Job: the rod that a crank drives in each leg of a walking toy. Everything is measured from the crank pin's axis, along the rod.

The pin has a 6 mm journal, 3.9 mm long between the crank's face and the pin's head, and turns right round at 108 rpm, dry. At 18 mm the rod carries a rocker, and at 38.5 mm the leg's knee. Both lie on the rod's outer side, are 2.7 mm thick and have 3.8 mm holes with a pair of slots, 6 mm over their ends. The leg's slots are both 1.9 mm wide. The rocker's are 2.7 and 1.9, because it may go on one way up only. The rocker is 18 mm long between its axes and hangs below the rod, 43 to 82° from the rod's crank end.

The knee pushes with up to 6 N in any direction in the rod's plane, and the rocker holds against it with up to 19 N. Assembly is by children's hands. 160,000 a year.

The rod is a lever: held at the crank and the rocker, loaded at the knee. Bending is greatest at the rocker, 6 N × 20.5 mm = 123 N mm. A blade 7.4 mm wide and 2.1 mm thick has a section modulus of 19 mm³, so it sees under 7 MPa from this. Of the rocker's 19 N, up to 14 N act along the rod, 3.1 mm above the blade's middle. That bends the blade flatwise with 43 N mm on a modulus of 5.4 mm³, which adds 8 MPa, and the force itself adds 1 MPa. Polycarbonate yields near 60 MPa, so it takes these 16 MPa, and it is tough at the small lugs.

The crank eye is bored 6.2 mm and stands 3.7 mm high, which leaves 0.2 mm of play on diameter and lengthwise. That height also spreads the wear of a joint that never stops turning.

The other two joints are bayonet studs moulded onto the rod, 3.6 mm across with lugs 5.6 mm over their tips. Links go on through their slots and lock by turning, without loose pins. At the rocker one lug is 2.4 mm wide and the other 1.6, so an upside-down rocker passes only above the rod, where the crank eye and knee stud keep it from turning into place.

Core pins reach up through the blade to form the lugs' undersides, so the mould needs no slides.

The part in build123d (millimetres):

```python
"""Connecting rod."""

import math
from build123d import *

DRAFT = 1
FINE_DRAFT = 0.6
PLAY = 0.2  # running play, on diameter and on faces
LEAD = 0.3
FLOAT = 0.25  # how far turned() draws a slotted shape out each way; the rod has none
ROD_ELBOW, ROD_L = 18, 38.5
LINK_T, BLADE_T = 2.7, 2.1
EYE_R = 4
RING_R = 4.7
RING_H, RING_D = 1, 8.4
ROD_W = 7.4
STUD_D, STUD_CORE = 3.6, 1.3
LUG_SPAN, LUG_T = 5.6, 1.6  # the bayonet lugs that keep each link on its stud
LUGS, ELBOW_LUGS = (1.6, 1.6), (2.4, 1.6)  # their widths; the elbow's wide lug lets its rocker on one way up only
JOURNAL_D = 6


def both(x, y):
    return (-x, y), (x, y)


def turned(*profile, mode=Mode.ADD, slotted=False):
    """Revolves (diameter, z) points about z. Slotted, the shape is drawn out along x."""
    points = [(0, 0, profile[0][1]), *((d / 2, 0, z) for d, z in profile), (0, 0, profile[-1][1])]
    shape = Solid.revolve(Face(Wire.make_polygon(points)), 360, Axis.Z)
    if slotted:
        section = Wire.make_polygon([(-FLOAT, s * d / 2, z) for s in (1, -1) for d, z in profile[::s]])
        shape = Solid.extrude(Face(section), (2 * FLOAT, 0, 0)).fuse(*(Pos(end) * shape for end in both(FLOAT, 0)))
    add(shape, mode=mode)


def boss(d, root, tip, draft=DRAFT, mode=Mode.ADD, slotted=False):
    """A drafted round boss or cored hole, d across at its tip."""
    turned((d + 2 * abs(tip - root) * math.tan(math.radians(draft)), root), (d, tip), mode=mode, slotted=slotted)


def bore(d, low, high):
    """A straight through hole with a lead-in at both ends."""
    turned((d + 2 * LEAD, low), (d, low + LEAD), (d, high - LEAD), (d + 2 * LEAD, high), mode=Mode.SUBTRACT)


def block(x0, x1, y0, y1, root, tip, draft=DRAFT, mode=Mode.ADD):
    """A drafted block, x0 to x1 by y0 to y1 at its tip."""
    grow = abs(tip - root) * math.tan(math.radians(draft))
    (x0, x1), (y0, y1) = sorted((x0, x1)), sorted((y0, y1))
    ends = [Wire.make_polygon([(x0 - g, y0 - g, z), (x1 + g, y0 - g, z), (x1 + g, y1 + g, z), (x0 - g, y1 + g, z)]) for g, z in ((grow, root), (0, tip))]
    add(Solid.make_loft(ends, ruled=True), mode=mode)


def lug_outline(span, widths, z, angle):
    """Two lugs, or their slots; the first points along angle."""
    with BuildSketch(Plane.XY.offset(z), mode=Mode.PRIVATE) as outline:
        for turn, width in zip((0, 180), widths):
            with Locations(Rot(0, 0, angle + turn) * Pos(span / 4 - 0.25, 0)):
                RectangleRounded(span / 2 + 0.5, width, 0.5)
    return outline.sketch.face()


def lug_windows(face, angle=0, lugs=LUGS):
    """The two openings through which the mould forms the undersides of a stud's lugs."""
    under = face + LINK_T + PLAY
    with BuildPart(mode=Mode.PRIVATE) as windows:
        for s, width in zip((1, -1), lugs):
            block(s * 0.3, s * (LUG_SPAN / 2 + 0.1), -width / 2 - 0.1, width / 2 + 0.1, 0, under, draft=FINE_DRAFT)
        turned((STUD_D - 0.16, 0), (STUD_D - 0.04, under), mode=Mode.SUBTRACT)
    return [window.rotate(Axis.Z, angle) for window in windows.solids()]


def lug_stud(face, angle=0, lugs=LUGS):
    """A bayonet stud for one link, on a piece that reaches from z = 0 to face."""
    under = face + LINK_T + PLAY
    turned((STUD_D, face), (STUD_D, under), (STUD_D - 0.1, under + LUG_T))
    add(lug_windows(face, angle, lugs), mode=Mode.SUBTRACT)
    add(Solid.extrude(lug_outline(LUG_SPAN, lugs, under, angle), (0, 0, LUG_T)))
    boss(STUD_CORE, under + LUG_T, face + 1, mode=Mode.SUBTRACT)


with BuildPart() as rod:
    with BuildSketch():
        with Locations((ROD_L / 2, 0)):
            Rectangle(ROD_L, ROD_W)
    extrude(amount=BLADE_T)
    turned((2 * RING_R, 0), (2 * RING_R, LINK_T), (RING_D, LINK_T), (RING_D, LINK_T + RING_H))
    bore(JOURNAL_D + PLAY, 0, LINK_T + RING_H)
    with Locations((ROD_ELBOW, 0), (ROD_L, 0)):
        turned((2 * EYE_R, 0), (2 * EYE_R, LINK_T))
    with Locations((ROD_ELBOW, 0)):
        lug_stud(LINK_T, lugs=ELBOW_LUGS)
    with Locations((ROD_L, 0)):
        lug_stud(LINK_T)

result = rod.part
```
